Two cable plugs have to stay put on the flat side of a drive motor, so that a tug on the vehicle's harness never reaches the motor's leads. The datum is the line of two M3 threads, cut right through the motor's 7.7 mm wall into the winding's room and 7 mm apart along the motor's axis, the first 3.5 mm behind the plugs' lead ends. One plug, 21 × 9 mm and 18 mm long, is centred 14 mm below that line, the other, 14.5 × 6 mm and 15 mm long, 10.75 mm above it; both lie flat on the motor with their mouths to the rear, though the motor's flat ends 19 mm below the line and the larger plug overhangs it by 5.5 mm, and each has a groove all round, 3 mm wide and 1 mm deep, centred 4.5 mm from its lead end. It works indoors in dust, and the vehicle maker takes 300 a year.

The plugs' grooves can take a pull lengthwise, so the holder grips there. It is a bridge over both plugs, 14 mm long and 11 mm high, which leaves their mouths free.

Each pocket has 0.2 mm of play at either end and is exactly as deep as its plug, so the bridge keeps the plug on the motor but doesn't clamp it. A pocket sintered 0.2 mm too deep leaves the plug that much loose, and the rib still holds it against a pull. A rib 2.6 mm wide runs round three sides of the pocket and reaches 0.8 mm into the groove.

Both M3 screws pass through the web between the pockets. It is 6.6 mm thick and leaves 1.6 mm of wall beside each 3.4 mm hole. Screws 16 mm long reach 5 mm into the motor's wall and so stay out of the winding's room. The outer walls are 2 mm. The lower one hangs past the motor's flat, so the bridge stands on the web and the upper wall.

Sintered PA12 needs no tool and is tough enough for repeated plugging. The outer corners are chamfered by 3 and 1 mm.

The model, in OpenSCAD:

```openscad
// Plug holder. y = 0 lies on the motor's side, x runs down it, and the plugs open toward -z.

$fn = 96;
eps = 0.01;

CLEARANCE = 3.4; // M3 cover screws
PHASE_PLUG = [21, 9, 18];
HALL_PLUG = [14.5, 6, 15];
// a plug's grip groove, which takes a rib of the holder
WAIST_AT = 4.5;
WAIST_W = 3;
WAIST_DEPTH = 1;
HOLDER_L = 14;
HOLDER_WALL = 2;
HOLDER_WEB = 7;
HOLDER_PLAY = 0.2;
HOLDER_CORNER = 3;
HOLDER_PITCH = 7;
HOLDER_T = PHASE_PLUG[1] + HOLDER_WALL;
// below the holder's screws
PHASE_PLUG_AT = (HOLDER_WEB + PHASE_PLUG[0]) / 2;
HALL_PLUG_AT = -(HOLDER_WEB + HALL_PLUG[0]) / 2;
HOLDER_SCREWS = [for (side = [-1, 1]) (HOLDER_L + side * HOLDER_PITCH) / 2]; // from the holder's front

low = HOLDER_WEB / 2 + PHASE_PLUG[0] + HOLDER_PLAY + HOLDER_WALL;
high = HOLDER_WEB / 2 + HALL_PLUG[0] + HOLDER_PLAY + HOLDER_WALL;
rib = WAIST_DEPTH - HOLDER_PLAY;

module section() {
    corner = HOLDER_CORNER;
    edge = HOLDER_WALL / 2;
    polygon([
        [-high, 0],
        [low, 0],
        [low, HOLDER_T - edge],
        [low - edge, HOLDER_T],
        [-high + corner, HOLDER_T],
        [-high, HOLDER_T - corner]
    ]);
}

// A slot open toward y = 0, from z = bottom to z = top.
module slot(length, width, bottom, top) {
    translate([-length / 2, -eps, bottom])
        cube([length, width + eps, top - bottom]);
}

// A plug's pocket, narrowed by the rib at the plug's waist.
module pocket(plug) {
    length = plug[0];
    width = plug[1];
    half_rib = WAIST_W / 2 - HOLDER_PLAY;

    slot(length - 2 * rib, width - rib, -HOLDER_L - eps, eps);
    slot(length + 2 * HOLDER_PLAY, width, -WAIST_AT + half_rib, eps);
    slot(length + 2 * HOLDER_PLAY, width, -HOLDER_L - eps, -WAIST_AT - half_rib);
}

difference() {
    translate([0, 0, -HOLDER_L])
        linear_extrude(HOLDER_L)
            section();

    translate([PHASE_PLUG_AT, 0, 0])
        pocket(PHASE_PLUG);
    translate([HALL_PLUG_AT, 0, 0])
        pocket(HALL_PLUG);

    for (along = HOLDER_SCREWS)
        translate([0, HOLDER_T + eps, -along])
            rotate([90, 0, 0])
                cylinder(d = CLEARANCE, h = HOLDER_T + 2 * eps);
}
```
